This cover closes the rod end of a crimper's air cylinder and passes its thrust to the nose. Places count from the rod's axis, 44 mm above the base.

Behind it: an 80 mm bore barrel; a 7.9 mm air tube, 41 mm aside and 25 mm up, feeding the rod side; four M6 tie screws at ±29, ±37 mm; a rubber stop ring, 42 × 28 × 2 mm. Below: two M6 screws at ±18 mm.

In front: two 3.04 mm steel cheeks, 15.3 mm apart, whose rear edges bear on 79 mm of the cover's height. M6 cross bolts hold them 8 mm ahead of it, 13.85 mm below and 32.15 mm above the axis.

The 14 mm rod pulls 3.4 kN, with 0.5 kN sideways. Air is oiled, 0.7 MPa at most in work and 0.8 MPa in the leak test. The hood slides over from behind, leaving 97.5 mm, but 72 mm in the lowest 8 mm and 76 mm up to 18 mm. 1,000 yearly.

Rod, bush and barrel must share one axis. The cover is therefore milled outside from 6061, and its spigot, bush seat and rod seal groove are turned in one chucking. It is then anodised.

The body is 18 mm thick, with a 79.9 mm spigot for the barrel. Two ears, 15.3 mm wide, set the cheeks' spacing and take the cross bolts. The thrust goes straight into the cheeks' edges: 3,400 / (2 × 3.04 × 79) = 7 MPa, which aluminium carries easily.

A 14 mm long bronze bush takes the rod's side load. The seal sits ahead of it, so the bush runs in the oiled air. The stop ring lies in a 1 mm recess.

The air tube runs outside the barrel, so a 4 mm hole drilled at 45° leads from beyond its socket to the spigot's face, outside the stop ring. Below, the cover narrows to feet 71 mm wide, which pass between the hood's flanges.

The part in OpenSCAD (millimetres):

```openscad
// Front cover. The origin lies on the rod's axis at the body's front face; z points to the rear and y up.
// AXIS_Z, COVER_FRONT and CHEEK_BOLTS count from another zero: the base's underside, 31 mm ahead of that face.

$fn = 96;

eps = 0.01;

CORE = 5; // for M6
EDGE = 0.3;
LEAD_IN = 1; // where a seal or a bush enters
LEAD_ANGLE = 30;
LEAD_RISE = LEAD_IN * tan(LEAD_ANGLE);
DRILL_POINT = 118;
MOUNT_M = 6;
TIE_M = 6;
WASHER_T = 1.6; // ISO 7089 M8 and ISO 7092 M6
BASE_T = 6.35; // stock plate
COVER_W = 94;
COVER_H = 88;
COVER_R = 16;
FOOT_W = 71; // the covers narrow to pass the hood's flanges
FOOT_H = 18.5;
FOOT_R = 7;
WAIST_R = 10;
AXIS_Z = BASE_T + COVER_H / 2;
COVER_FRONT = 31;
FRONT_COVER_T = 18;
SPIGOT_D = 79.9;
SPIGOT_L = 5;
SPIGOT_GROOVE_D = 76.8; // for O-ring 76 x 2
SPIGOT_GROOVE_W = 2.65;
TIES = [for (y = [-29, 29], z = [-37, 37]) [y, z]];
MOUNT_Y = 18;
MOUNT_THREAD = 15.5;
MOUNT_DRILL = 19;
BUSH_D = 18; // ISO 2795 bush 14 x 18 x 14
BUSH_L = 14;
ROD_HOLE = 14.2;
ROD_SEAL_AT = 4;
ROD_GROOVE_D = 18.2; // for O-ring 14 x 2.5
ROD_GROOVE_W = 3.3;
BUMPER_SEAT_D = 43;
BUMPER_SUNK = 1;
BUSH_AT = FRONT_COVER_T + SPIGOT_L - BUMPER_SUNK - BUSH_L; // behind the rod seal, in the oiled air
FEED_D = 5;
TUBE = [41, 25];
SLANT_D = 4; // drilled at 45 degrees from the rod side to the tube's hole
SLANT_RUN = 18.5;
SLANT_MOUTH_D = 8; // the drill starts square on this countersink
SLANT_PILOT_D = 2.5;
SLANT_MOUTH = concat(TUBE - TUBE / norm(TUBE) * SLANT_RUN, FRONT_COVER_T + SPIGOT_L);
SLANT_END = concat(TUBE, SLANT_MOUTH.z - SLANT_RUN);
SLANT = SLANT_END - SLANT_MOUTH;
SOCKET_D = 8;
SOCKET_DEPTH = 5.5;
LINK_GAP = 6.1;
SIDE_T = 3;
SIDE_IN = LINK_GAP / 2;
SIDE_OUT = SIDE_IN + SIDE_T;
CHEEK_IN = SIDE_OUT + WASHER_T;
CHEEK_BOLTS = [for (z = [36.5, 82.5]) [23, z]];
CHEEK_BOLT_HOLE = 6.1;
EAR_L = 15; // the front cover's ears between the cheeks
EAR_H = 12;

// The arc that rounds corner p between its neighbours a and b.
function corner_arc(a, p, b, radius) =
    let (
        u = (a - p) / norm(a - p),
        v = (b - p) / norm(b - p),
        half = acos(u * v) / 2,
        centre = p + (u + v) / norm(u + v) * radius / sin(half),
        from = p + u * radius / tan(half) - centre,
        start = atan2(from.y, from.x),
        sweep = sign(cross(p - a, b - p)) * (180 - 2 * half),
        steps = ceil($fn / 4)
    )
    [for (i = [0 : steps]) centre + radius * [cos(start + sweep * i / steps), sin(start + sweep * i / steps)]];

// A polygon through corners [x, y, radius], anticlockwise.
module outline(corners) {
    n = len(corners);
    points = [for (c = corners) [c[0], c[1]]];
    polygon([
        for (i = [0 : n - 1])
            each corner_arc(points[(i + n - 1) % n], points[i], points[(i + 1) % n], corners[i][2])
    ]);
}

module cover_outline() {
    half = [
        [FOOT_W / 2, -COVER_H / 2, FOOT_R],
        [FOOT_W / 2, FOOT_H - COVER_H / 2, WAIST_R],
        [COVER_W / 2, FOOT_H + (COVER_W - FOOT_W - COVER_H) / 2, FOOT_R],
        [COVER_W / 2, COVER_H / 2, COVER_R]
    ];
    outline(concat(half, [for (i = [3 : -1 : 0]) [-half[i][0], half[i][1], half[i][2]]]));
}

// A blind hole along -z with its drill point, tapped if a thread is given.
module drilling(d, depth, thread = 0, thread_depth = 0) {
    rotate_extrude()
        polygon([
            [0, -depth - d / 2 / tan(DRILL_POINT / 2)],
            [d / 2, -depth],
            [d / 2, eps],
            [0, eps]
        ]);
    if (thread > 0)
        translate([0, 0, -thread_depth])
            cylinder(d = thread, h = thread_depth + eps);
}

// A flat-bottomed seat along -z with a lead-in.
module socket(d, depth) {
    rotate_extrude()
        polygon([
            [0, -depth],
            [d / 2, -depth],
            [d / 2, -LEAD_IN],
            [d / 2 + LEAD_RISE, 0],
            [d / 2 + LEAD_RISE, eps],
            [0, eps]
        ]);
}

// Centres the barrel, and carries its seal and a bumper; it stands on z = 0.
module spigot() {
    r = SPIGOT_D / 2;
    groove_low = (SPIGOT_L - SPIGOT_GROOVE_W) / 2;
    groove_high = (SPIGOT_L + SPIGOT_GROOVE_W) / 2;
    rotate_extrude($fn = 192)
        polygon([
            [0, -eps],
            [r, -eps],
            [r, groove_low],
            [SPIGOT_GROOVE_D / 2, groove_low],
            [SPIGOT_GROOVE_D / 2, groove_high],
            [r, groove_high],
            [r, SPIGOT_L - EDGE],
            [r - EDGE, SPIGOT_L],
            [BUMPER_SEAT_D / 2, SPIGOT_L],
            [BUMPER_SEAT_D / 2, SPIGOT_L - BUMPER_SUNK],
            [0, SPIGOT_L - BUMPER_SUNK]
        ]);
}

difference() {
    union() {
        linear_extrude(FRONT_COVER_T) cover_outline();
        translate([0, 0, FRONT_COVER_T]) spigot();
        for (bolt = CHEEK_BOLTS)
            translate([-CHEEK_IN, bolt.y - AXIS_Z - EAR_H / 2, -EAR_L])
                cube([2 * CHEEK_IN, EAR_H, EAR_L + eps]);
    }

    for (bolt = CHEEK_BOLTS)
        translate([0, bolt.y - AXIS_Z, bolt.x - COVER_FRONT])
            rotate([0, 90, 0])
                cylinder(d = CHEEK_BOLT_HOLE, h = 2 * CHEEK_IN + 2, center = true);

    translate([0, 0, -1])
        cylinder(d = ROD_HOLE, h = FRONT_COVER_T + SPIGOT_L + 2);
    translate([0, 0, BUSH_AT + BUSH_L])
        socket(BUSH_D, BUSH_L);
    translate([0, 0, ROD_SEAL_AT])
        cylinder(d = ROD_GROOVE_D, h = ROD_GROOVE_W, center = true);

    for (tie = TIES)
        translate([tie.x, tie.y, -1])
            cylinder(d = TIE_M, h = FRONT_COVER_T + 2);

    for (s = [-1, 1])
        translate([s * MOUNT_Y, -COVER_H / 2, FRONT_COVER_T / 2])
            rotate([90, 0, 0])
                drilling(CORE, MOUNT_DRILL, MOUNT_M, MOUNT_THREAD);

    // from the transfer tube to the rod side
    translate([TUBE.x, TUBE.y, FRONT_COVER_T]) {
        socket(SOCKET_D, SOCKET_DEPTH);
        drilling(FEED_D, FRONT_COVER_T - SLANT_END.z);
    }
    translate(SLANT_MOUTH) {
        drilling(SLANT_PILOT_D, SLANT_MOUTH_D / 2);
        rotate_extrude()
            polygon([
                [0, -SLANT_MOUTH_D / 2],
                [SLANT_MOUTH_D / 2, 0],
                [SLANT_MOUTH_D / 2, eps],
                [0, eps]
            ]);
        rotate([0, acos(-SLANT.z / norm(SLANT)), atan2(-SLANT.y, -SLANT.x)])
            drilling(SLANT_D, norm(SLANT));
    }
}
```
